A camera cradle tilts between a motor on one side and a plain bearing support on the other; this part is the stub shaft on the bearing side. Its datum is the outer face of the cradle's 3 mm side plate, which has an 11 mm opening and four 3.4 mm holes on a 25 mm circle. The ball bearing, 8 x 16 x 5 mm, lies between 18.5 and 23.5 mm from that face. Its fixed housing begins at 16 mm, with a 14 mm opening towards the cradle. The plate behind the housing, from 24 to 27 mm, has a 14 mm opening too. The motor side locates the cradle lengthwise, so the inner ring must be held firmly on the shaft while the outer one floats. The shaft carries up to 25 N in a hard landing and turns 90° each way. Forty are needed a year.

At 25 N the shaft is sized by its neighbours and not by strength. The 10 mm stem sees 25 x 16 = 400 N mm at the flange, or 4 MPa. It also passes the housing's 14 mm opening with 2 mm all round.

I turn it from 6061-T6, with journal, shoulder and flange in one chucking so that they run true. The flange is 34 mm across and 5 mm thick, with four M3 threads for screws from inside the cradle. A 10.8 mm spigot centres it in the plate's opening.

The stem steps down to the 8 mm journal at 18.5 mm, and that shoulder stops the inner ring. The journal ends at 23.2 mm, 0.3 mm short of the ring's face, so that a washer under an M4 screw in the shaft's end presses on the ring and not on the shaft. A gap of 0.1 mm would be too little: the inner ring of a normal-class bearing may be 0.12 mm narrow, and the washer would then stop on the shaft with the ring 0.02 mm loose. The 0.3 mm leaves 0.18 mm at the narrowest ring, enough for an error of 0.1 mm in the turned length.

The part in FreeCAD (millimetres):

```python
"""Idler axle. Its flange, z = 0, is screwed to the cradle's side plate over a spigot; a screw in its end draws the bearing's inner ring against the shoulder."""

import math
import FreeCAD as App
import Part
from FreeCAD import Vector

M3 = 3
M4 = 4
M4_CORE = 3.3
LEAD_IN = 0.5
EDGE = 0.3
MOTOR_PCD = 25
MOTOR_OPENING = 11
PANCAKE_H = 24
SPIGOT_D, SPIGOT_L = MOTOR_OPENING - 0.2, 2  # in the side plate's opening, with 0.1 of play all round
IDLER_D = 34
AXLE_FLANGE = 5
AXLE_D = 10
IDLER_BORE = 8
IDLER_W = 5
IDLER_FLOAT = 0.5


def polar(r, angle, side=0.0):
    """The point r along a direction and so far to its left."""
    c, s = math.cos(math.radians(angle)), math.sin(math.radians(angle))
    return r * c - side * s, r * s + side * c


def section(points):
    """A half section of (radius, height) corners, to be revolved about z."""
    corners = [Vector(x, 0, z) for x, z in points]
    return Part.Face(Part.makePolygon(corners + corners[:1]))


MOTOR_HOLES = [polar(MOTOR_PCD / 2, a) for a in (0, 90, 180, 270)]
AXLE_FACE = PANCAKE_H - IDLER_FLOAT
AXLE_SHOULDER, AXLE_END, AXLE_TAP = AXLE_FACE - IDLER_W, AXLE_FACE - 0.3, 9  # the end stays clear of the washer, though the ring may be 0.12 narrow

r, j, spigot = IDLER_D / 2, IDLER_BORE / 2, SPIGOT_D / 2
axle = section([(0, -SPIGOT_L), (spigot - EDGE, -SPIGOT_L), (spigot, EDGE - SPIGOT_L), (spigot, 0), (r, 0), (r, AXLE_FLANGE - LEAD_IN), (r - LEAD_IN, AXLE_FLANGE),
                (AXLE_D / 2, AXLE_FLANGE), (AXLE_D / 2, AXLE_SHOULDER), (j, AXLE_SHOULDER), (j, AXLE_END - EDGE), (j - EDGE, AXLE_END), (0, AXLE_END)])
axle = axle.revolve(Vector(0, 0, 0), Vector(0, 0, 1), 360)

axle = axle.cut(Part.makeCylinder(M4_CORE / 2, AXLE_TAP + 3, Vector(0, 0, AXLE_END - AXLE_TAP - 3)))
axle = axle.cut(Part.makeCylinder(M4 / 2, AXLE_TAP, Vector(0, 0, AXLE_END - AXLE_TAP)))
for x, y in MOTOR_HOLES:
    axle = axle.cut(Part.makeCylinder(M3 / 2, AXLE_FLANGE + 2, Vector(x, y, -1)))

result = axle
Part.show(result)
```
